Design the outer shell of a small mains motor: it encloses the stator, carries its magnetic flux from end to end and holds the rotor's rear bush. Depths run back from the front plate's front face. The plate is 57.9 mm across and 3 mm thick, with four ears at right angles that reach 60 mm; one is 25 mm wide and three are 8 mm. It stands on the gearcase's pads, which are 3 mm high and keep within 52 mm across. The stator yokes are 57.9 mm across and end at 40.1 mm, followed by a spacer and a spring that needs a seat at 42.8 mm. The bush is 9.03 mm across and 7 mm long, with a 0.3 mm chamfer at its rear end, behind a flange whose rear face is also at 42.8 mm. Coil terminals leave sideways at the wide ear, under a hood 18.8 mm wide that ends at 29.9 mm. The flux is 0.19 mWb. The shell must be fixed and earthed to the plate. Dust must stay out; 60,000 a year.

The shell must be magnetic, closed at the back and cheap to repeat, so it is deep-drawn from DC01 and zinc-plated. A 1 mm wall gives about 166 mm² of steel beside the lead slot, and 0.19 mWb through it makes 1.1 T, below saturation.

The bore is 58 mm, which leaves 0.05 mm round the yokes. The bottom corner has a 2 mm inside radius, two thicknesses, so the sheet doesn't tear.

A closed dome 10.5 mm deep is drawn in the bottom and reamed to 9 mm. Less the radius at its mouth and the bush's chamfer, it grips the bush over 5.2 mm and needs no separate cap against dust.

A 19 mm slot, open to the rim, lets the shell slide on past the coil terminals. Four notches take the plate's ears on floors at 3 mm. The rim between them is rolled in to 55 mm across and clamps the plate, which fixes and earths the shell.

The part in build123d (millimetres):

```python
"""Can. Its rim is rolled over the front plate, and clamps the plate's ears on the notches' floors, steel on steel."""

from build123d import *

CAN_D = 60
CAN_T, CAN_R, CAN_DEPTH, RIM_D = 1, 3, 42.8, 55
CAN_BORE = CAN_D - 2 * CAN_T
PLATE_T = 3
EARS, PLAY = {0: 25, 90: 8, 180: 8, 270: 8}, 0.1  # angle and width of the plate's ears, which seat in notches of the can
NOSE_W = 16
ROTOR_BUSH_D = 9
DOME_DEPTH, DOME_MOUTH, DOME_R = 10.5, 1.5, 3  # the closed seat of the rear bush, drawn in the can's bottom
SLOT_END = 30
HOOD_WALL = 1.2
SLOT_W = NOSE_W + 2 * (HOOD_WALL + 3 * PLAY)
UP = (Align.CENTER, Align.CENTER, Align.MIN)


def ring(bore, d, high):
    with BuildPart() as part:
        Cylinder(d / 2, high, align=UP)
        Hole(bore / 2)
    return part.part


def can_inside(rim, seat):
    """The room in the drawn cup, from its rim to the dome, which is seat across."""
    with BuildPart() as room:
        with BuildSketch(Plane.XZ) as section:
            corners = [(CAN_BORE / 2, CAN_DEPTH), (seat / 2, CAN_DEPTH), (seat / 2, CAN_DEPTH + DOME_DEPTH)]
            Polygon((0, rim), (CAN_BORE / 2, rim), *corners, (0, CAN_DEPTH + DOME_DEPTH), align=None)
            for corner, r in zip(corners, (CAN_R - CAN_T, DOME_MOUTH, DOME_R)):
                fillet(section.vertices().sort_by_distance(corner)[0], r)
        revolve(axis=Axis.Z)
    return room.part


def can_outside(rim, seat):
    room = can_inside(rim, seat)
    with BuildPart() as body:
        add(room)
        add(offset(room, amount=CAN_T, openings=room.faces().sort_by(Axis.Z)[0], mode=Mode.PRIVATE))
    return body.part


CAN_SLOTS = [(0, SLOT_W, SLOT_END), *[(angle, wide + 2 * PLAY, PLATE_T) for angle, wide in EARS.items()]]
rim = -CAN_T
rolled = True

with BuildPart() as can:
    add(can_outside(rim, ROTOR_BUSH_D))
    add(can_inside(rim, ROTOR_BUSH_D), mode=Mode.SUBTRACT)
    if rolled:
        with Locations((0, 0, rim)):
            add(ring(RIM_D, CAN_D, CAN_T))
        fillet(can.edges().group_by(Axis.Z)[0].sort_by(SortBy.RADIUS)[-1], CAN_T)
    for angle, wide, floor in CAN_SLOTS:
        with Locations(Pos(Z=floor) * Rot(Z=angle)):
            Box(CAN_D, wide, CAN_D, align=(Align.MIN, Align.CENTER, Align.MAX), mode=Mode.SUBTRACT)

result = can.part
```
